Design the outer skin of an incubator's insulated door. Rigid foam will fill and stiffen it. The cabinet is 650 mm wide, and the header above has upright edges rounded to 15 mm, which the door continues.

Datum: the middle of the door's front face.
- Hinge leaves stand 920.5 mm apart. Each end needs 1 mm for a bush flange, and the door 0.5 mm of lift.
- The pivot is 313 mm right and 20 mm back. 12 mm bushes and M5 stop screws, 291 mm right and 25 mm back, sit in steel plates inside both ends.
- A gasket retainer closes the back. Its 1 mm wing is glued on, 4.6 to 10 mm outside a 604 x 892 mm rectangle, its rear face 39 mm back.
- The panes are 208 x 542 mm, centred 44 mm up, and need 9 mm of cover all round.

A 100 N push at the open door's edge puts 1,450 N on each stop screw. Wiped with ethanol; 1,000 a year.

Foam will stiffen the door, so the skin can be thin: 0.91 mm DC01, laser cut, folded and powder coated. No press tool is needed.

The pan is 650 x 918 mm, the height left between the hinges. It is 38 mm deep, so the retainer's 1 mm wing brings the door to 39 mm. Rims turn in at the back, 18 mm at the sides and 8 mm at the ends. They reach 5 mm under the wing, for the glue.

The upright edges are bumped round a radius punch first. The end flanges follow; their folded part is 613 mm wide, so the punch passes between the side rims. Ears on them close the round corners.

Holes of 12.5 and 5.5 mm clear the bushes and stop screws, which therefore bear on the plates. On this sheet alone a screw would press with 1,450 / (5 x 0.91) = 319 MPa, above DC01's yield of at most 280 MPa.

The window opening is 190 x 524 mm, which covers the panes' edges by 9 mm.

The model, in CadQuery:

```python
"""Door pan."""

import cadquery as cq

T = 0.91
W = 650
DOOR_H = 918
DOOR_T = 39
DOOR_Y = -50
EDGE_R = 15
WINDOW, WINDOW_R, WINDOW_UP = (190, 524), 12, 44
GASKET_INSET = (23, 13)  # well inboard of the pivot; fingers hook behind the rim outside the gasket
RETAINER_T, RETAINER_GAP = 1, 10
PAN_D = DOOR_T - RETAINER_T
PIVOT = (313, -30)
DOOR_PIVOT = (PIVOT[0], PIVOT[1] - DOOR_Y)
STOP_AT = (-22, 5)
BUSH_D = 12


def fold(width, depth, t, length, rim, front_r):
    """Sheet folded to a channel along z: its face on y = 0, and rims turned in at the back."""
    outside = (
        cq.Workplane("XY")
        .box(width, depth, length)
        .edges("|Z and <Y").fillet(front_r)
        .edges("|Z and >Y").fillet(2 * t)
    )
    inside = (
        cq.Workplane("XY")
        .box(width - 2 * t, depth - 2 * t, length)
        .edges("|Z and <Y").fillet(front_r - t)
        .edges("|Z and >Y").fillet(t)
    )
    opening = cq.Workplane("XY", origin=(0, depth / 2, 0)).box(width - 2 * rim, 4 * t, length)
    return outside.cut(inside).cut(opening).translate((0, depth / 2, 0))


def fascia(height, depth, t, side_rim, end_rim):
    """The door's pan: its face on y = 0, round upright edges, and rims turned in at the back."""
    z = height / 2
    sides = fold(W, depth, t, height - 4 * t, side_rim, EDGE_R)
    ends = fold(height, depth, t, W - 2 * side_rim - 1, end_rim, 2 * t)  # its punch passes between the side rims
    ends = ends.rotate((0, 0, 0), (0, 1, 0), 90)
    ear = (  # ears close the round corners
        cq.Workplane("XY", origin=(0, depth, -z))
        .rect(W, 2 * depth)
        .extrude(t)
        .edges("|Z").fillet(EDGE_R)
        .intersect(cq.Workplane("XY", origin=(0, depth / 2, -z)).rect(W, depth - 4 * t).extrude(t))
    )
    return sides.union(ends).union(ear).union(ear.mirror("XY"))


door = fascia(DOOR_H, PAN_D, T, *[inset - RETAINER_GAP / 2 for inset in GASKET_INSET])

window = (
    cq.Workplane("XZ", origin=(0, 0, WINDOW_UP))
    .rect(*WINDOW)
    .extrude(-T)
    .edges("|Y").fillet(WINDOW_R)
)
pivot_holes = (
    cq.Workplane("XY", origin=(*DOOR_PIVOT, 0))
    .circle(BUSH_D / 2 + 0.25)
    .extrude(DOOR_H, both=True)
)
stop_holes = (
    cq.Workplane("XY", origin=(DOOR_PIVOT[0] + STOP_AT[0], DOOR_PIVOT[1] + STOP_AT[1], 0))
    .circle(5.5 / 2)
    .extrude(DOOR_H, both=True)
)

result = door.cut(window).cut(pivot_holes).cut(stop_holes)
```
